- Job: carries a robot's upper arm on both sides and turns it about the vertical axis 1.
- Datum: axis 1 at the reducer's output face; x forward, y left, z up.
- Reducer below: turning flange Ø142 × 22, boss Ø90 × 6, twelve M5 on Ø132. The fixed base's rim, about Ø212, ends at z −23.
- Upper arm: barrel Ø174, 140 wide, turning about x 20, z 141, from 100° back to 125° forward of upright.
- Left, an output disc: pilot Ø86, seat at y 86, twelve M6 on Ø99. Right, a bearing hub: pilot Ø116, seat at y −79, eight M4 on Ø124.
- Two Ø14 cable looms rise on axis 1 and leave through the right side.
- Loads: 353 N m about the arm's axis. In a crash, 39 kN on either of two 22 × 90 rubber bars under the arm, seated near x 63, z 15 and x −64, z 41, and 13 kN on a Ø16 pin that hangs below at x −84. The front bar is the rib of a rubber pad, 65 × 119.
- Dust and light spatter; 400 a year.

The arm has to be held on both sides, so the turret is a fork. Its cheeks stand 144 mm apart, 2 mm clear of the barrel on each side.

Milled from solid it would start as a billet of more than 30 kg. At 400 a year I sand cast it in A356, on its side, with one core for the cable room and one between the cheeks. Outer faces have 1.5° of draft, and the seats carry 2 mm of stock for milling.

Walls are 6.5 mm, but the crash loads decide where metal stays. The fork's floor is solid under both rubber bars, where 39 kN over 22 × 90 mm presses 20 MPa. The stop pin sits 38 mm deep, with solid metal on the two sides that a crash pushes it to. Toward the reducer's well the wall is only 4 mm, and toward the seal's groove 3 mm.

Both cheeks are open to the outside, so that the disc, hub and cables can be reached. Each opening has a flat rim at y ±106 for a cover. A ring groove in the underside seats a seal that runs on the base's rim.

CAD program (FreeCAD, mm):

```python
"""Turret. z = 0 is the underside of the robot's foot, 234 below the reducer's output face."""

import math
import FreeCAD as App
import Part
from FreeCAD import Vector

SHOULDER_X, SHOULDER_Z = 20, 375  # axis 2 from the middle of the foot
X, Y, Z = Vector(1, 0, 0), Vector(0, 1, 0), Vector(0, 0, 1)
DRAFT = 1.5  # of castings and mouldings
STOCK = 2  # left on castings for machining
LEAD = 0.5  # lead-in chamfer of seats and spigots
TIGHT = 0.02  # a seat that grips is this much under its dowel or small bearing
PITCH = {3: 0.5, 4: 0.7, 5: 0.8, 6: 1, 8: 1.25, 10: 1.5, 12: 1.75, 14: 1.5, 16: 2}  # M14 is a fine thread
TAP_DRILL = {3: 2.5, 4: 3.3, 5: 4.2, 6: 5, 8: 6.8, 10: 8.5, 12: 10.2, 14: 12.5, 16: 14}
POINT = 140  # drill point angle
TURRET_ROWS = [(206, -107, 107, 107, 2), (240, -104, 107, 109, 2.15), (290, -85, 106, 128, 3.1), (335, -69, 107, 141, 4.1), (SHOULDER_Z, -68, 108, 143, 4.5)]
SADDLE_ROWS = [(-125, 267, 8), (-60, 279, 6), (-10, 280, 6), (35, 271, 8), (55, 270, 9), (72, 263.5, 12), (87, 247, 22), (102, 233, 29), (125, 215, 34)]  # floor of the turret's fork: x, z, corner radius


class HOLLOW_32:
    od, out, pcd, n, screw, boss = 142, 46, 132, 12, 5, 90


class V_RING:
    seat, fitted = 190, 8  # type VL, as fitted


DRUM_R = 109.5
DRUM_TOP = 211
DECK = 188


class STOP_1:
    r, pin, length, proud = 84, 16, 55, 17


class ZERO_1:
    r, d, depth = 107.5, 5, 8  # with an axis at zero, a gauge pin lies in a notch or hole of both its links


class AXIS_2:
    centre = Vector(SHOULDER_X, 0, SHOULDER_Z)
    cheek, seat, hub_seat, seam, stop, wall = 72, 86, 79, 106, 262, 6.5
    disc, disc_pocket, disc_pcd, disc_n, disc_screw = 86, 114, 99, 12, 6
    hub, hub_pocket, hub_pcd, hub_n, hub_screw = 116, 136, 124, 8, 4
    zero = (84.5, -35, 6)
    notch = (66, 97)
    tie = (38, -64)
    earth = (-48, -90)
    screws = [(56, 49), (-50, 55), (62, -53), (-62, -53), (-15, -104)]


class STOP_2:
    width, length, height, play = 22, 90, 18, 2
    front = (63, 249, 24)
    rear = (-64, 275, -6)
    solid = (-48, 42, 54)


class INLAY:
    size, r = (66, 120), 22  # the front pocket and its buffer


LEFT_NOTCH = (-30, 22)  # joins the left cheek's cores: middle, width
RIM = 7  # flange under each cover
TURRET_FOOT, TURRET_FLOOR = 213, 12
POINTER = (6, 13, 21)  # rib on the turret's front, over the zero mark


def facing(at, way):
    """The placement at a point whose z axis is way."""
    x_dir = Y if abs(way.x) > 0.5 else X
    return App.Placement(at, App.Rotation(x_dir, way.cross(x_dir), way, "ZXY"))


def polar(r, angle):
    return r * math.cos(math.radians(angle)), r * math.sin(math.radians(angle))


def circle_of(at, way, pcd, n, start=0):
    """The points of a bolt circle."""
    return [facing(at, way).multVec(Vector(*polar(pcd / 2, start + 360 * k / n), 0)) for k in range(n)]


def polygon(points):
    """A flat face through corners."""
    return Part.Face(Part.makePolygon([*points, points[0]]))


def revolved(*outline):
    """A solid of revolution about z through (radius, z) corners."""
    return polygon([Vector(r, 0, z) for r, z in outline]).revolve(Vector(0, 0, 0), Z, 360)


def rod(at, way, d, length):
    return Part.makeCylinder(d / 2, length, at, way)


def tube(bore, d, low, high):
    return revolved((bore / 2, low), (d / 2, low), (d / 2, high), (bore / 2, high))


def block(x, y, z):
    return Part.makeBox(x[1] - x[0], y[1] - y[0], z[1] - z[0], Vector(x[0], y[0], z[0]))


def rounded(width, length, r):
    """The outline of a rounded rectangle round the origin."""
    u, v = width / 2, length / 2
    a, b = u - r, v - r
    return Part.Wire([
        Part.makeLine(Vector(-a, -v, 0), Vector(a, -v, 0)),
        Part.makeCircle(r, Vector(a, -b, 0), Z, 270, 360),
        Part.makeLine(Vector(u, -b, 0), Vector(u, b, 0)),
        Part.makeCircle(r, Vector(a, b, 0), Z, 0, 90),
        Part.makeLine(Vector(a, v, 0), Vector(-a, v, 0)),
        Part.makeCircle(r, Vector(-a, b, 0), Z, 90, 180),
        Part.makeLine(Vector(-u, b, 0), Vector(-u, -b, 0)),
        Part.makeCircle(r, Vector(-a, -b, 0), Z, 180, 270),
    ])


def slab(at, way, size, r, height):
    """A prism on a rounded rectangle."""
    return Part.Face(rounded(*size, r)).extrude(Z * height).transformed(facing(at, way).toMatrix())


def ridge(at, way, half):
    """All that lies beyond the stock of a face along the pull; the stock rises to the parting for draft."""
    rise = math.tan(math.radians(DRAFT))
    along = way.cross(Y)
    outline = [(-200, STOCK + (half - 200) * rise), (0, STOCK + half * rise), (200, STOCK + (half - 200) * rise), (200, 300), (-200, 300)]
    return polygon([at + Y * u - along * 300 + way * h for u, h in outline]).extrude(along * 600)


def quarter(half, depth, fullness, lean):
    """Thirteen evenly spaced points on a quarter of a superellipse, and their spacing."""
    turns = [k * math.pi / 400 for k in range(201)]
    rise = [math.sin(t) ** (2 / fullness) for t in turns]
    fine = [((depth - lean * r) * math.cos(t) ** (2 / fullness) if k < 200 else 0, half * r) for k, (t, r) in enumerate(zip(turns, rise))]
    run = [0]
    for a, b in zip(fine, fine[1:]):
        run.append(run[-1] + math.dist(a, b))
    between = []
    for k in range(1, 12):
        s = run[-1] * k / 12
        i = sum(d <= s for d in run) - 1
        between.append(tuple(a + (b - a) * (s - run[i]) / (run[i + 1] - run[i]) for a, b in zip(fine[i], fine[i + 1])))
    return [fine[0], *between, fine[-1]], run[-1] / 12


def spline(points, first, last):
    """A smooth cubic edge through points at unit steps of its parameter, with these slopes at its ends."""
    n = len(points) - 1
    slopes = [first, *[Vector(0, 0, 0)] * (n - 1), last]
    for _ in range(40):
        for i in range(1, n):
            slopes[i] = ((points[i + 1] - points[i - 1]) * 3 - slopes[i - 1] - slopes[i + 1]) * 0.25
    inner = [points[i] * 2 - points[i + 1] + (slopes[i] * 2 + slopes[i + 1]) * (1 / 3) for i in range(1, n)]
    poles = [points[0], points[0] + first * (1 / 3), *inner, points[n] - last * (1 / 3), points[n]]
    curve = Part.BSplineCurve()
    curve.buildFromPolesMultsKnots(poles, [4, *[1] * (n - 1), 4], [float(k) for k in range(n + 1)], False, 3)
    return curve.toShape()


def section(z, back, front, half, fullness, steep):
    """Four splines round a link at height z, leaning in from the parting y = 0 by the draft, and by more where back or front run steeply."""
    edges = []
    for sx, sy in ((1, 1), (-1, 1), (-1, -1), (1, -1)):
        lean = half * math.tan(math.radians(DRAFT)) * max(1, steep[sx > 0] / 1.25)
        points, step = quarter(half, (front - back) / 2, fullness, lean)
        edges.append(spline([Vector((back + front) / 2 + sx * u, sy * v, z) for u, v in points],
                            Vector(-sx * lean, sy * half, 0).normalize() * step, Vector(-sx * step, 0, 0)))
    return edges


def even(rows, count, level_ends):
    """Rows at even steps, on curves that pass through the given ones and never overshoot them."""
    steps = [math.hypot(b[0] - a[0], max(abs(v - u) for u, v in zip(a[1:4], b[1:4]))) for a, b in zip(rows, rows[1:])]
    rates = [[(v - u) / h for u, v in zip(a, b)] for a, b, h in zip(rows, rows[1:], steps)]
    level = [1, 0, 0, 0, 0]
    inner = [[2 * p * q / (p + q) if p * q > 0 else 0 for p, q in zip(a, b)] for a, b in zip(rates, rates[1:])]
    slopes, out = [level if level_ends[0] else rates[0], *inner, level if level_ends[1] else rates[-1]], []
    for i in range(count):
        s, k = i * sum(steps) / (count - 1), 0
        while k < len(steps) - 1 and s > steps[k]:
            s, k = s - steps[k], k + 1
        t, h = s / steps[k], steps[k]
        out.append([(1 + 2 * t) * (1 - t) ** 2 * a + t * (1 - t) ** 2 * h * p + t * t * (3 - 2 * t) * b + t * t * (t - 1) * h * q
                    for a, b, p, q in zip(rows[k], rows[k + 1], slopes[k], slopes[k + 1])])
    return out


def limb(rows, wall, count):
    """A smooth link along z through rows, or with wall the room inside it. Its upper end is turned round a joint's axis."""
    rows = even(rows, count, (False, True))
    near = [(rows[max(k - 1, 0)], rows[min(k + 1, count - 1)]) for k in range(count)]
    steep = [[1 if k == count - 1 else min(math.hypot(1, (b[i] - a[i]) / (b[0] - a[0])), 3) for i in (1, 2, 3)] for k, (a, b) in enumerate(near)]
    rows = [(z, back + wall * s[0], front - wall * s[1], half - wall * s[2], full) for (z, back, front, half, full), s in zip(rows, steep)]
    cuts = [section(*row, s) for row, s in zip(rows, steep)]
    faces = Part.makeLoft([Part.Wire(cut) for cut in cuts], False, False, False, 8).Faces
    faces.append(Part.Face(Part.Wire(cuts[0])))
    head = Vector((rows[-1][1] + rows[-1][2]) / 2, 0, rows[-1][0])
    faces += [edge.revolve(head, Y * -1, 180) for edge in (cuts[-1][0], cuts[-1][3])]
    skin = Part.makeCompound(faces)
    skin.sewShape()
    return Part.Solid(skin.Shells[0])


def round_seat(way, at, d, depth, lead=False):
    """A round bore. lead: chamfered."""
    r, over = d / 2, 2 * STOCK
    mouth = [(r, -LEAD), (r + LEAD + 1, 1), (r, 1)] if lead else []
    return revolved((0, -depth), (r, -depth), *mouth, (r, over), (0, over)).transformed(facing(at, way).toMatrix())


def holes(way, points, d, depth, kind):
    """Reamed ("ream"), flat-bottomed ("sink") or tapped ("tap") holes; d and depth are those of the finished part."""
    drill = TAP_DRILL[d] if kind == "tap" else round(d - 0.2, 1) if kind == "ream" else d
    drill_depth = depth + (2 * PITCH[d] if kind == "tap" else 1 if kind == "ream" else 0)
    cone = 0 if kind == "sink" else drill / 2 / math.tan(math.radians(POINT / 2))
    step = [(drill / 2, -depth), (d / 2, -depth)] if drill != d else []
    hole = revolved((0, -drill_depth - cone), (drill / 2, -drill_depth), *step, (d / 2, 1), (0, 1))
    return [hole.transformed(facing(point, way).toMatrix()) for point in points]


def groove(way, at, bore, d, depth):
    """A ring groove in a face."""
    return tube(bore, d, -depth, STOCK).transformed(facing(at, way).toMatrix())


def thread_depth(screw, engaged):
    """How deep a hole is tapped for a screw that reaches so far into it."""
    return engaged + math.ceil(3.2 * PITCH[screw]) / 2


def beside(axis, y, u=0, w=0):
    """A point on a fork, u ahead of its axis and w above it."""
    return axis.centre + Vector(u, y, w)


def disc_points(axis):
    return circle_of(beside(axis, axis.seat), Y, axis.disc_pcd, axis.disc_n)


def hub_points(axis):
    return circle_of(beside(axis, -axis.hub_seat), Y * -1, axis.hub_pcd, axis.hub_n, 180 / axis.hub_n - 90)


def cover_points(axis, side):
    return [beside(axis, side * axis.seam, u, w) for u, w in axis.screws]


def about(y, r, angle):
    """A point about the y axis, at an angle forward from the top."""
    u, w = polar(r, 90 - angle)
    return Vector(u, y, w)


def zero_hole(axis, centre, y, depth):
    """The notch in a cheek's edge, or the hole in the link beside it."""
    r, angle, d = axis.zero
    return holes(Y if y > 0 else Y * -1, [centre + about(y, r, angle)], d, depth, "sink")


def tie_point(axis, s):
    """s = 1: the front loom's; s = -1: the rear one's."""
    return beside(axis, -axis.seam, s * axis.tie[0], axis.tie[1])


def fork_sides(axis):
    """Each cheek as (side, its bore, its pocket, the y of its seat): first the output disc's, then the support hub's."""
    return (1, axis.disc, axis.disc_pocket, axis.seat), (-1, axis.hub, axis.hub_pocket, axis.hub_seat)


def fork_cuts(axis):
    """What is machined out of a fork: its faces, its seats and its holes."""
    top, faces, seats, drilled = axis.centre.z + 110, [], [], []
    for side, bore, pocket, seat in fork_sides(axis):
        way = Y * side
        faces.append(slab(Vector(axis.centre.x, side * axis.seam, (axis.stop + top) / 2), way, (220, top - axis.stop), 10, 22))
        seats += [round_seat(way, beside(axis, side * axis.seam), pocket, axis.seam - seat),
                  round_seat(way, beside(axis, side * seat), bore, seat - axis.cheek + 1, True)]
        drilled += holes(way, cover_points(axis, side), 4, thread_depth(4, 7), "tap")  # cover screws
    drilled += holes(Y, disc_points(axis), axis.disc_screw, axis.seat - axis.cheek + 2, "tap")  # output disc screws
    drilled += zero_hole(axis, axis.centre, axis.seam, axis.seam - axis.cheek + 1)
    drilled += holes(Y * -1, hub_points(axis), axis.hub_screw, axis.hub_seat - axis.cheek + 2, "tap")  # support hub screws
    drilled += holes(Y * -1, [*(tie_point(axis, s) for s in (1, -1)), beside(axis, -axis.seam, *axis.earth)], 4, thread_depth(4, RIM), "tap")  # loom ties and earth screw
    return faces, seats, drilled


def fork_mouth(axis, side, pocket, seat):
    """The opening under a cover: the pocket, and a notch below it, which on the right takes the cables."""
    (middle, width), reach = LEFT_NOTCH if side > 0 else (0, axis.notch[0]), axis.notch[1]
    y, height = side * (seat + STOCK), axis.seam - seat
    return [rod(beside(axis, y), Y * side, pocket - 2 * STOCK, height),
            slab(beside(axis, y, middle, -reach / 2), Y * side, (width, reach), 10, height)]


def fork_core(axis):
    """The cored pockets and bores of both cheeks."""
    cores = []
    for side, bore, pocket, seat in fork_sides(axis):
        cores += [*fork_mouth(axis, side, pocket, seat),
                  rod(beside(axis, side * (axis.cheek - 1)), Y * side, bore - 2 * STOCK, seat - axis.cheek + 5)]
    return cores


def cover_rooms(axis):
    """Where the two covers of a fork lie, beyond the stock."""
    low, y = axis.stop + STOCK, axis.seam + STOCK
    corners = [(y, low + 2), (y + 40, low), (y + 40, 700), (y, 700)]
    return [polygon([Vector(-200, side * v, z) for v, z in corners]).extrude(X * 400) for side in (1, -1)]


TURRET_SEAT, TURRET_WELL = DECK + HOLLOW_32.out, HOLLOW_32.od + 2
V_RING_BACK = DRUM_TOP + V_RING.fitted  # the ring turns with the turret, and its lip runs on the base's bare rim
FLANGE_1_POINTS = circle_of(Vector(0, 0, TURRET_SEAT), Z * -1, HOLLOW_32.pcd, HOLLOW_32.n, 15)


def turret_cuts():
    """What is machined out of the turret: its faces, its seats and its holes."""
    down = Z * -1
    faces, seats, drilled = fork_cuts(AXIS_2)
    seats += [
        round_seat(down, Vector(0, 0, TURRET_FOOT - 5), 2 * DRUM_R + 14, 5),  # underside
        round_seat(down, Vector(0, 0, TURRET_FOOT), TURRET_WELL, TURRET_SEAT - TURRET_FOOT, True),  # well for the reducer
        round_seat(down, Vector(0, 0, TURRET_SEAT), HOLLOW_32.boss, TURRET_FLOOR + 1, True),  # reducer seat
        groove(down, Z * TURRET_FOOT, V_RING.seat, V_RING.seat + 16, V_RING_BACK - TURRET_FOOT),  # groove for the V-ring
    ]
    drilled += holes(down, FLANGE_1_POINTS, HOLLOW_32.screw, thread_depth(HOLLOW_32.screw, 8), "tap")  # reducer screws
    drilled += holes(down, [Vector(-STOP_1.r, 0, TURRET_FOOT)], STOP_1.pin - TIGHT, STOP_1.length - STOP_1.proud, "ream")  # axis 1 stop pin
    drilled += holes(down, [Vector(ZERO_1.r, 0, TURRET_FOOT)], ZERO_1.d, ZERO_1.depth, "sink")  # zero hole
    return faces, seats, drilled


def turret_skin(wall=0):
    return limb(TURRET_ROWS, wall, 20)


def saddle(wall=0):
    """The gap between the turret's cheeks, or with wall that much more."""
    wires = []
    for x, z, r in even(SADDLE_ROWS, 24, (False, False)):
        outline = rounded(2 * (AXIS_2.cheek + wall), 300, r + wall)
        wires.append(outline.transformed(facing(Vector(x, 0, z - 1.1 * wall + 150), X).toMatrix()))
    return Part.makeLoft(wires, True, False, False, 8)


FRONT_SEAT, REAR_SEAT = (App.Placement(Vector(x, 0, z), App.Rotation(Y, tilt)) for x, z, tilt in (STOP_2.front, STOP_2.rear))


def inlay_plan(more, low=0):
    """A prism on the front pocket's outline, grown all round by more, in the pocket's frame."""
    return slab(Z * low, Z, [side + 2 * more for side in INLAY.size], INLAY.r + more, 2 * STOP_2.height - low)


def turret_gap():
    """The gap with the pockets for the axis 2 buffers."""
    u, v = ((side + STOP_2.play) / 2 for side in (STOP_2.width, STOP_2.length))
    return [saddle(), inlay_plan(0).transformed(FRONT_SEAT.toMatrix()),
            block((-u, u), (-v, v), (0, STOP_2.height)).transformed(REAR_SEAT.toMatrix())]


def turret_outside():
    depth, width, height = POINTER
    tip = TURRET_ROWS[0][2] + depth
    ends = []
    for y, x, top in ((-width / 2, tip - 1, TURRET_FOOT + height - 1), (0, tip, TURRET_FOOT + height), (width / 2, tip - 1, TURRET_FOOT + height - 1)):
        corners = [Vector(tip - 14, y, TURRET_FOOT - 6), Vector(x, y, TURRET_FOOT - 6), Vector(x - 2, y, top - 9), Vector(tip - 14, y, top + 7)]
        ends.append(Part.makePolygon([*corners, corners[0]]))
    outside = turret_skin().fuse(Part.makeLoft(ends, True, True))
    return outside.cut([ridge(Vector(0, 0, TURRET_FOOT), Z * -1, DRUM_R), *cover_rooms(AXIS_2)])


def turret_core():
    axis, floor = AXIS_2, TURRET_SEAT + TURRET_FLOOR
    reach, (rear, front, half), well = axis.seam - RIM, STOP_2.solid, TURRET_WELL / 2 - STOCK
    core = turret_skin(axis.wall)
    core = core.common(block((-120, 120), (-reach, reach), (V_RING_BACK + axis.wall, SHOULDER_Z - 52)))
    core = core.cut(saddle(axis.wall))
    core = core.cut([rod(Vector(0, 0, 0), Z, HOLLOW_32.od + 17, floor), block((52, 130), (-110, 110), (0, floor + 1)), block((52, 130), (-70, 70), (0, 300)),
                     rod(beside(axis, -axis.hub_seat - STOCK), Y, axis.hub_pocket + 4, axis.seat + axis.hub_seat + 2 * STOCK)])
    core = core.cut([inlay_plan(axis.wall, -axis.wall).transformed(FRONT_SEAT.toMatrix()),
                     block((front, 60), (-half, half), (0, 300)), block((-130, rear), (-half, half), (0, 300))])  # solid under the buffers, and round the stop pin
    middle = revolved((0, TURRET_FOOT - 6), (well, TURRET_FOOT - 6), (well, TURRET_SEAT - STOCK), (HOLLOW_32.boss / 2 - STOCK, TURRET_SEAT - STOCK),
                      (HOLLOW_32.boss / 2 - STOCK, floor + 1), (0, floor + 1))
    return core.fuse([*fork_core(axis), middle])


def make_turret():
    turret = turret_outside().cut(turret_gap()).cut(turret_core())
    for cutters in turret_cuts():  # faces and bores first, then holes
        turret = turret.cut(cutters)
    return turret.removeSplitter()


result = make_turret()
Part.show(result)
```
